This wall closes the front of a mower's welded tub and lets the drives through. Sizes in mm: y from the centreline (right positive), z above ground.

- Tub: 482 wide inside, floor top z 79, sides up to z 378, inside bends R5.
- Belt housing, over the belt and the lift actuator: y −20 to 140, everything above z 135; it lifts out upwards.
- Belt pulley: out to y 162, z 209 to 281.
- Pulley guard, welded to the wall's front: out to y 174, z 192 to 298.
- Lift-arm plates: y ±195 to ±203, sweeping z 218 to 299.
- Hoses up to 15 thick: y ±161 and ±195, z 119 to 155 at rest, and up to 22 higher or lower as the tracks rock.
- Gas strut, 22 thick: y −75, centre moving from z 109 to 133.
- Rubber aprons, M6 screws into DIN 929 weld nuts on the wall's back: (±132, 104), (±228, 104), (±228, 195), (±228, 272), (±185, 348), (−103, 100), (−95, 192), (−52, 192), (−35, 100).
- Cage lugs at y ±229, z 291 to 368, each lifting with 1.8 kN.
- Outdoors; 300 a year.

Almost everything asked for is an opening, so the wall is one flat laser-cut plate of 3 mm S235, welded into the tub and coated with it. Its lower corners are cut off by 6 mm to pass the tub's R5 bends.

The main opening runs from y −25 to 145, 5 mm wider than the housing on each side. It starts at z 129 and is open at the top, so the housing can lift out. At its lowest the housing stays about 6 mm above this sill. A sill at z 134 would leave it less than 1 mm, which is too little between welded parts: it could rub. A side bay reaches y 171 for the pulley, 9 mm past its end.

Each arm plate has its own slot, 34 × 105, which leaves 11 mm or more all round its sweep. The hoses pass through windows of 72 × 103, and the strut through one of 48 × 88. On the left, strips of plate remain between the openings and tie the top of the wall to the floor. On the right, the hose window runs 2 mm into the main opening, so the strip along the tub's side does this alone.

Fourteen 8 mm holes take the apron screws and their weld nuts, whose centring collars are 8 mm across. The usual 6.6 mm clearance holes for M6 would be too small for these collars. The lugs stand close to the tub's sides, which take most of their pull.

CAD program (build123d, mm):

```python
"""Front wall."""

import math
from build123d import *

LEFT, RIGHT = -1, 1
SIDES = (LEFT, RIGHT)
WELD_NUT_HOLE = 8  # for the centring collar of a DIN 929 M6 nut
BODY_Y = 245
FLOOR_Z = 75
TUB_TOP = 378
TUB_T = 4
WALL_T = 3
INNER_Y = BODY_Y - TUB_T
DECK_Z = FLOOR_Z + TUB_T
HOSE_WINDOW, ARM_WINDOW, BELT_SILL = ((143, 215), (DECK_Z + 6, 188)), ((184, 218), (205, 310)), 129  # (y, z) in the front wall
SIDE_APRON_SCREWS = [(132, 104), (228, 104), (228, 195), (228, 272), (185, 348)]
STRUT_APRON_SCREWS = [(-103, 100), (-95, 192), (-52, 192), (-35, 100)]
HEAD_Y = -15
RIB_T = 6
RIB_Y = 168
LIFT = (-262, 245)
LIFTER_REACH = 21
LIFTERS = {"relief": ((-238, 100), (-455, 150), -75), "tilt": ((-375, 250), (-568, 175), HEAD_Y - RIB_Y + RIB_T / 2 + LIFTER_REACH)}  # tube's eye, rod's eye, y
HOUSING_Y = 60
HOUSING_W = 160
PULLEY_GUARD_Y = (143, 174)


def rounded(points, radii, close=False):
    """Edges through the points, each corner rounded by its radius."""
    points, knots = [Vector(p) for p in points], []
    for k, (p, radius) in enumerate(zip(points, radii)):
        if not radius or not close and k in (0, len(points) - 1):
            knots.append((p, None, p))
            continue
        back, on = (points[k - 1] - p).normalized(), (points[(k + 1) % len(points)] - p).normalized()
        half = math.radians(back.get_angle(on)) / 2
        reach = radius / math.tan(half)
        knots.append((p + back * reach, p + (back + on).normalized() * (radius / math.sin(half) - radius), p + on * reach))
    edges = []
    for k, (start, middle, end) in enumerate(knots):
        if middle is not None:
            edges.append(Edge.make_three_point_arc(start, middle, end))
        if close or k < len(knots) - 1:
            edges.append(Edge.make_line(end, knots[(k + 1) % len(knots)][0]))
    return edges


def polygon(points, radius=0):
    return Face(Wire(rounded(points, radius if isinstance(radius, list) else [radius] * len(points), close=True)))


def discs(diameter, points, mode=Mode.ADD):
    with Locations(*points):
        Circle(diameter / 2, mode=mode)


def holes(diameter, points=((0, 0),)):
    discs(diameter, points, Mode.SUBTRACT)


def window(u, v, radius):
    add(polygon([(u[0], v[0]), (u[1], v[0]), (u[1], v[1]), (u[0], v[1])], radius), mode=Mode.SUBTRACT)


def about(size, middle=0):
    return (middle - size / 2, middle + size / 2)


def wall_foot():
    """The lower edge of an end wall, clear of the tub's bends."""
    return [(-INNER_Y, DECK_Z + 6), (6 - INNER_Y, DECK_Z), (INNER_Y - 6, DECK_Z), (INNER_Y, DECK_Z + 6)]


APRON_SCREWS = [(s * y, z) for s in SIDES for y, z in SIDE_APRON_SCREWS] + STRUT_APRON_SCREWS

with BuildPart() as wall:
    with BuildSketch(Plane.YZ):
        add(polygon(wall_foot() + [(INNER_Y, TUB_TOP), (-INNER_Y, TUB_TOP)]))
        window(about(HOUSING_W + 10, HOUSING_Y), (BELT_SILL, TUB_TOP + 20), 8)  # belt and actuator
        window((HOUSING_Y, PULLEY_GUARD_Y[1] - 3), about(92, LIFT[1]), 4)
        window(about(48, LIFTERS["relief"][2] + 7), (90, 178), 8)  # gas strut
        for s in SIDES:
            for across, up in (ARM_WINDOW, HOSE_WINDOW):
                window(sorted(s * y for y in across), up, 8)
        holes(WELD_NUT_HOLE, APRON_SCREWS)
    extrude(amount=WALL_T)

result = wall.part
```
